What touches the goods is the cover of a soft robot finger. Under it is an air muscle that bends to 90°. Lengths count from the finger's root end.

- Two metal ferrules, 15 mm across, lie at 0 to 19.5 mm and at 124.5 to 144 mm. The root one steps down to 14.2 mm over its first 1.5 mm.
- Between them the braid swells to 13.6 mm at 40° of curl and to about 15.9 mm at 90°.
- A solid round tip, 14.7 mm across, ends at 153.6 mm.
- The finger is pushed through a 17.4 mm mouth in the palm, root first.
- It must grip dry goods without marking them, wipe clean, hardly resist bending and stay on when an item drags at it with 3 N.
- It should go on without glue.
- Quantity: 800 a year.

Silicone is soft, grips dry goods and wipes clean. A closed, thin-walled sleeve needs a core, so it is pressed in a two-part mould and blown off the core, which the stretch of silicone allows.

The wall is 0.9 mm, thin enough to bend easily. Inside it measures 14.7 mm, so it is stretched by 2% over the ferrules and holds by its own tension. Between them the braid has room to swell up to about 64° of curl, with 0.55 mm a side left at 40°; they touch sooner where an item presses. At 90° the braid stretches the skin by about 8%. Silicone bears that easily, and at a modulus of 1.5 MPa it takes only about 0.14 bar of the muscle's 5 bar.

Tension alone might let a dragging item peel it off. At the open end, six pads narrow it to 13.8 mm across; they drop into the root ferrule's 14.2 mm step and hook behind its shoulder.

Outside it is 16.5 mm as moulded and about 16.8 mm over the root ferrule, which leaves 0.3 mm a side in the palm's mouth. The first 1.5 mm taper by 0.3 mm, to find the mouth without catching.

The part in OpenSCAD (millimetres):

```openscad
// Finger skin. Stretched over both ferrules, which hold it clear of the braid until the finger curls far; its pads hook behind the root ferrule's shoulder.

$fn = 96;
eps = 0.01;

FINGER_L = 140;
SKIN_D = 16.5;
SKIN_T = 0.9;
SKIN_PADS_AF = 13.8;
SKIN_LEAD = 0.3;
MUSCLE_START = -14.5;
LAND_L = 1.5;
DOME_D = SKIN_D - 2 * SKIN_T;

// A round-ended rod from the skin's open end to its tip.
module finger_form(d, bottom = 0) {
    centre = FINGER_L - MUSCLE_START - SKIN_D / 2;
    steps = $fn / 4;
    rotate_extrude()
        polygon(concat(
            [[0, bottom], [d / 2, bottom]],
            [for (i = [0:steps]) let (a = 90 * i / steps)
                [d / 2 * cos(a), centre + d / 2 * sin(a)]]
        ));
}

// Six pads narrow its open end
module skin_hollow() {
    difference() {
        finger_form(DOME_D, bottom = -eps);
        for (i = [0:5])
            rotate([0, 0, 60 * i])
                translate([SKIN_PADS_AF / 2, -3, -2 * eps])
                    cube([2, 6, LAND_L + 2 * eps]);
    }
}

// Its open end tapers, to find the mouth
module skin_outside() {
    difference() {
        finger_form(SKIN_D);
        rotate_extrude()
            polygon([
                [SKIN_D / 2 - SKIN_LEAD - eps * SKIN_LEAD / LAND_L, -eps],
                [SKIN_D / 2 + SKIN_LEAD, -eps],
                [SKIN_D / 2 + SKIN_LEAD, 2 * LAND_L]
            ]);
    }
}

difference() {
    skin_outside();
    skin_hollow();
}
```
